At both ends of the elbow's travel, a lug on the moving housing runs against a stop on the robot's lower arm. You're designing the stop's core.

It sits in a blind bore in the aluminium arm, 18 mm across and 28 mm deep; count heights from the arm's face. Round it goes a polyurethane ring, 30 mm outside and 11.5 mm high. The ring's bore is 18 mm up to 8 mm height and 22 mm above that. The lug meets the ring from 2 mm height upwards, from either side, with 1,020 N m at 124 mm radius: 8.2 kN.

The ring must stay on by itself, yet come off by hand tools when it's worn, with the core left in place. There's no access behind the bore. Nothing metal may stand above the ring. 400 a year.

The push lands about 6.8 mm above the arm's face, so the pin is a short cantilever: 8.2 kN × 6.8 mm on an 18 mm round gives about 98 MPa. Quenched and tempered 42CrMo4 takes that with a wide margin.

With no access from behind, the pin is bonded. Its shank is 17.92 mm, which leaves 0.08 mm for retaining compound over the full 28 mm depth. The load is sideways, so the bond only has to keep the pin from working out.

A head holds the ring: 21 mm across and 2 mm thick, from 8 to 10 mm height. The ring's 18 mm bore is stretched over it at each change. A 0.5 mm chamfer on the head would leave its top 20 mm across, and a new ring would land flat on it with nothing to start it. Even 1.5 mm would only bring the top down to 18 mm, no smaller than the bore. So the head's upper 1.5 mm is a cone that narrows to 17 mm: the ring drops over the top, with 0.5 mm to spare on each side, and is centred before it has to stretch. The cone's lower edge, at 21 mm, is rounded to a 0.4 mm radius so that it doesn't cut the ring. The head ends 1.5 mm below the ring's top, so the rubber stands proud of the steel. Everything is round, and is turned from bar.

The model, in FreeCAD:

```python
"""Elbow stop pin. Its head lies sunk in the buffer, which is stretched over it when it is renewed."""

import FreeCAD as App
import Part
from FreeCAD import Vector

LEAD_IN = 0.5
GLUE_GAP = 0.08
J3_STOP = dict(pin=18, deep=28, high=11.5, head=(21, 2), sunk=1.5,
               lead=(17, 1.5, 0.4))  # the cone on the head: its top across, its height, and the radius of its lower edge

STOP_NECK = J3_STOP["high"] - J3_STOP["sunk"] - J3_STOP["head"][1]

s = J3_STOP
top, (across, high, edge) = s["high"] - s["sunk"], s["lead"]
pin_r = (s["pin"] - GLUE_GAP) / 2
head_r = s["head"][0] / 2
rim = top - high
head_lead = min(LEAD_IN, (rim - STOP_NECK) / 3)

# Half-section as (radius, height), with its square outer corners chamfered
# The cone's top is smaller than the buffer's bore, so that a new buffer starts on it
points = [
    (0, -s["deep"]),
    (pin_r - LEAD_IN, -s["deep"]),
    (pin_r, -s["deep"] + LEAD_IN),
    (pin_r, STOP_NECK),
    (head_r - head_lead, STOP_NECK),
    (head_r, STOP_NECK + head_lead),
    (head_r, rim),
    (across / 2, top),
    (0, top),
]
half = Part.Face(Part.makePolygon([Vector(r, 0, z) for r, z in points + points[:1]]))
pin = half.revolve(Vector(0, 0, 0), Vector(0, 0, 1), 360)

rim_edges = [e for e in pin.Edges
             if isinstance(e.Curve, Part.Circle) and abs(e.Curve.Center.z - rim) < 1e-4]
pin = pin.makeFillet(edge, rim_edges)

result = pin
Part.show(result)
```
